Behind a toy pet's clear face cover we need an opaque mask that lets light out only at two eyes and two cheeks. Each eye has an unlit hooked pupil.

Millimetres from the centre of the face plane, z outward, y up:

- The cover's inside lies 1.1 under the pet's curved skin, which rises 8.5 at the centre. At the back, the cover is open to an oval 30.1 x 25.5.
- Milky diffusers lie against the mask from 2.3 under the skin, and rise into its openings.
- Eyes: about 10 x 7, centred at (±8.5, 1.9). Cheeks: about 9 x 3, at (±8.2, −4.4).
- A plate with its front at z = −2.8 is glued to the cover's back edge. The mask in front of it and a board behind it are held to it by two 1.7 x 6 screws at (0, 6.8) and (0, −9.6). The screws come from behind through 1.8 of plate and board.

The only loads are the screws' clamping and table falls. Quantity: 200,000 a year.

There is 1.2 mm between the cover and the diffusers. The mask takes 1.0 mm of it and leaves 0.2 mm in front, so it does not rub the clear cover. It follows the skin's curve and ends in an oval 29.6 x 25 mm, inside the cover's opening.

Opaque blue-grey ABS is moulded to this shape. A pupil standing free in its eye would have nothing to hold it, so each one hooks down from the eye's upper edge and stays joined to the mask.

Two 3.6 mm bosses run back to the plate. The screws reach 4.2 mm into them, which is enough to hold the mask and the board to the plate.

The mould parts along the curve, through the four windows. The gate needs a place where its stub cannot touch the cover: the top of the rim is cut 0.4 mm flat there, on a thicker land 8 mm wide.

CAD program (build123d, mm):

```python
"""Face mask."""

import functools
from math import cos, pi, radians, sin, tan
from build123d import *

DRAFT = 0.6
HALF_W, NOSE, RUMP, CROWN = 20, 26.5, 29, 38
PLAN_FULL, CROWN_FULL = 2.45, 2.4
SEAM, BELLY, SOLE = 17, 1.5, 0.6  # seam height, ground clearance and the flat share of the belly
FACE_Y = -17
FACE_Z = 23.1
FACE_TILT = 20
FACE_W = 33.6
FACE_H = 29
FACE = Plane((0, FACE_Y, FACE_Z), x_dir=(1, 0, 0), z_dir=(0, -cos(radians(FACE_TILT)), sin(radians(FACE_TILT))))
EYE_PLAN = [(3.7, -0.8), (3.6, 1.6), (4.3, 4), (6.5, 5.5), (10, 5.3), (12.4, 3.2), (13.4, 0.4), (12.3, -1.7), (8.4, -1.7), (4.8, -1.7)]
PUPIL = [(-0.9, 6.6), (-0.7, 4.6), (-0.9, 3.1), (-2.3, 2.3), (-3, 1.4), (-1.7, 0.6), (0.3, 0.7), (1.6, 2.1), (1.6, 3.8), (0.8, 5.4), (0.9, 6.6), (0, 7.2)]
PUPIL_X = (8.5, -7.4)
CHEEK_PLAN = [(3.7, -4.5), (4.7, -3.3), (8.2, -2.8), (11.6, -3.2), (12.7, -4.5), (11.8, -5.9), (8.5, -5.9), (4.8, -5.7)]
DOME_BACK = -2.8
MASK_OUT, MASK_IN, MASK_EDGE, MASK_BACK = 1.3, 2.3, 2, -1.2  # two depths under the skin, the inset from the rim and the height of the back edge
MASK_FLAT, MASK_LAND, MASK_LAND_W = 0.4, 1, 8  # a flat at the top of the mask's rim, on a blunt land, keeps the gate's vestige off the dome
PLATE = 1
FACE_SCREWS = [(0, 6.8), (0, -9.6)]
SCREW_L = 6
PILOT_D = 1.35
BOSS_D = 3.6
BOARD = 0.8
FAR = 60


def loop(points):
    """A smooth closed curve through the points."""
    return Wire([Edge.make_spline([Vector(*p) for p in points], periodic=True, parameters=list(range(len(points) + 1)))])


def full(a, b, power):
    return (abs(a) ** power + abs(b) ** power) ** (1 / power)


def post(x, y, z0, z1, d, taper=DRAFT):
    """A round boss or core pin, d across at z0, that narrows toward z1 by its draft."""
    foot, high = Plane((x, y, z0), z_dir=(0, 0, 1 if z1 > z0 else -1)), abs(z1 - z0)
    return Solid.make_cone(d / 2, d / 2 - high * tan(radians(taper)), high, foot) if taper else Solid.make_cylinder(d / 2, high, foot)


def bore(x, y, z0, z1, d, lead=0.3, taper=0):
    """A cored hole from its mouth at z0 to z1, with a lead-in."""
    return post(x, y, z0, z1, d, taper).fuse(post(x, y, z0, z0 + (lead if z1 > z0 else -lead), d + 1.5 * lead, 45))


def brick(x0, x1, y0, y1, z0, z1):
    return Solid.make_box(x1 - x0, y1 - y0, z1 - z0, Plane((x0, y0, z0)))


def prism(wire, z0, z1):
    return Solid.extrude(Face(wire).moved(Pos(0, 0, z0)), (0, 0, z1 - z0))


def plan(inset=0.0, size=1.0, z=0.0):
    """The body's outline seen from above, inset under the skin and scaled."""
    points = []
    for k in range(24):
        across, along = sin(k * pi / 12), cos(k * pi / 12)
        r = size / full(across, along, PLAN_FULL)
        points.append((r * across * (HALF_W - inset), r * along * ((RUMP if along > 0 else NOSE) - inset), z))
    return loop(points)


@functools.cache
def skin(inset=0.0):
    """The whole egg, or what lies deeper than inset under its skin."""
    sole = SOLE * HALF_W / (HALF_W - inset)
    below = [(sole + (1 - sole) * sin(radians(a)), SEAM - (SEAM - BELLY - inset) * cos(radians(a))) for a in (0, 12, 26, 42, 58, 74)]
    rays = [(cos(radians(a)), sin(radians(a))) for a in (0, 12, 24, 36, 48, 59, 70, 80, 87)]
    above = [(c / full(c, s, CROWN_FULL), SEAM + (CROWN - SEAM - inset) * s / full(c, s, CROWN_FULL)) for c, s in rays]
    return Solid.make_loft([plan(inset, size, z) for size, z in below + above])


def oval_points(inset):
    return [((FACE_W / 2 - inset) * sin(k * pi / 10), (FACE_H / 2 - inset) * cos(k * pi / 10)) for k in range(20)]


def oval(inset, z=0.0):
    """The face's outline, inset from the rim."""
    return loop([(x, y, z) for x, y in oval_points(inset)])


def face_skin(inset):
    return skin(inset).moved(FACE.location.inverse())


def face_layer(outer, inner):
    """What lies between two depths under the skin."""
    return face_skin(outer) - face_skin(inner)


def shrunk(points, by):
    """The face within a smooth closed curve through the points, each moved inward by that much."""
    here = [Vector(*p) for p in points]
    before, after = here[-1:] + here[:-1], here[1:] + here[:1]
    inward = Vector(0, 0, sum(p.cross(q).Z for p, q in zip(here, after))).normalized()
    return Face(loop([p + inward.cross(b - a).normalized() * by for a, p, b in zip(before, here, after)]))


def eye_windows(play=0.0):
    """Both eyes: mirrored ovals, each with the same hooked pupil left dark."""
    eyes = [shrunk([(side * x, y) for x, y in EYE_PLAN[::side]], play) - shrunk([(at + x, y) for x, y in PUPIL], -play) for side, at in zip((1, -1), PUPIL_X)]
    return [prism(eye.face().outer_wire(), DOME_BACK, 9) for eye in eyes]


def cheek_windows(play=0.0):
    return [prism(shrunk([(side * x, y) for x, y in CHEEK_PLAN[::side]], play).outer_wire(), DOME_BACK, 9) for side in (1, -1)]


flat = FACE_H / 2 - MASK_EDGE - MASK_FLAT
with BuildPart() as bosses:
    # Screw bosses, and the land behind the rim's flat
    add([post(x, y, DOME_BACK, 10, BOSS_D, -DRAFT) for x, y in FACE_SCREWS])
    add(brick(-MASK_LAND_W / 2, MASK_LAND_W / 2, flat - MASK_LAND, FAR, MASK_BACK, 10))
    add(face_skin((MASK_OUT + MASK_IN) / 2), mode=Mode.INTERSECT)
with BuildPart() as mask:
    add(face_layer(MASK_OUT, MASK_IN) & brick(-FAR, FAR, -FAR, FAR, MASK_BACK, FAR))
    add(bosses.part)
    add(prism(oval(MASK_EDGE), DOME_BACK - 1, 12) & brick(-FAR, FAR, -FAR, flat, -FAR, FAR), mode=Mode.INTERSECT)
    add(eye_windows() + cheek_windows(), mode=Mode.SUBTRACT)
    add([bore(x, y, DOME_BACK, DOME_BACK - PLATE - BOARD + SCREW_L + 0.6, PILOT_D) for x, y in FACE_SCREWS], mode=Mode.SUBTRACT)

result = mask.part
```
